This part carries the removable chuck of a probe card station and feeds it with up to 10 V and 0.1 A, and it stays in place each time the operator changes the chuck by hand. Heights start at the top of an insulating flange, 25 mm across, whose 8 mm bore runs down to −11.5 mm and opens there into earthed metal, from which the part must keep at least 2 mm back; the brass chuck, 50.8 mm across with an M5 stem 9 mm long, rests at +7 mm, and the lead's M3 ring terminal and its 5.5 mm screw head must fit at the rear between flange and chuck. Needles press with 25 N up to 22.5 mm off the axis, the chuck must stand parallel to the card within 10 µm across its face, isopropanol reaches the part, and 100 a year are made.

The thread is used at every chuck change and the part carries current, so I turn it from 303 stainless steel. It resists isopropanol and damp without plating, and its thread outlasts that of a softer chuck, which is the piece meant to be replaced.

The head is 25 mm across, the full width of the insulating flange, to give the chuck a broad rest. Its top is ground after bonding, which removes any tilt left by the adhesive. At 7 mm high it leaves 0.75 mm above and below the terminal's 5.5 mm screw head. The terminal sits on a flat milled 11.5 mm from the axis, with an M3 thread 5.5 mm deep.

The shank is 7.95 mm across, for 0.05 mm of adhesive in the bore, and 9 mm long, so it ends 2.5 mm short of the earthed metal. The M5 thread is 10.5 mm deep, so the 9 mm stem never bottoms before the chuck is seated.

CAD program (OpenSCAD, mm):

```openscad
// Chuck seat.

$fn = 96;

COARSE = [[2.5, 0.45], [3, 0.5], [4, 0.7], [5, 0.8], [6, 1]];  // [diameter, pitch]
CHIP_ROOM = 2;  // pitches drilled beyond the tap
EDGE = 0.3;
BOND = 0.05;
STEM_D = 5;
STEM_TAP = 10.5;
NECK_D = 25;
NECK_T = 7;
SHANK_D = 8;
SHANK_L = 9;
LUG_Y = 11.5;
LUG_TAP = 5.5;
eps = 0.01;

// A tapped hole down from the origin, with its drilled end and point.
module tapped(d, depth) {
    pitch = lookup(d, COARSE);
    drill = d - pitch;
    drilled = depth + CHIP_ROOM * pitch;
    rotate_extrude()
        polygon([
            [0, eps],
            [0, -drilled - 0.3 * drill],
            [drill / 2, -drilled],
            [drill / 2, -depth],
            [d / 2, -depth],
            [d / 2, eps]
        ]);
}

// Neck and shank, with their rims chamfered.
module body() {
    neck_r = NECK_D / 2;
    shank_r = (SHANK_D - BOND) / 2;
    rotate_extrude()
        polygon([
            [0, -SHANK_L],
            [shank_r - EDGE, -SHANK_L],
            [shank_r, -SHANK_L + EDGE],
            [shank_r, 0],
            [neck_r - EDGE, 0],
            [neck_r, EDGE],
            [neck_r, NECK_T - EDGE],
            [neck_r - EDGE, NECK_T],
            [0, NECK_T]
        ]);
}

module seat() {
    difference() {
        body();
        translate([0, 0, NECK_T])
            tapped(STEM_D, STEM_TAP);
        translate([-NECK_D / 2, LUG_Y, -eps])
            cube([NECK_D, NECK_D, NECK_T + 2 * eps]);
        translate([0, LUG_Y, NECK_T / 2])
            rotate([-90, 0, 0])
                tapped(3, LUG_TAP);
    }
}

seat();
```
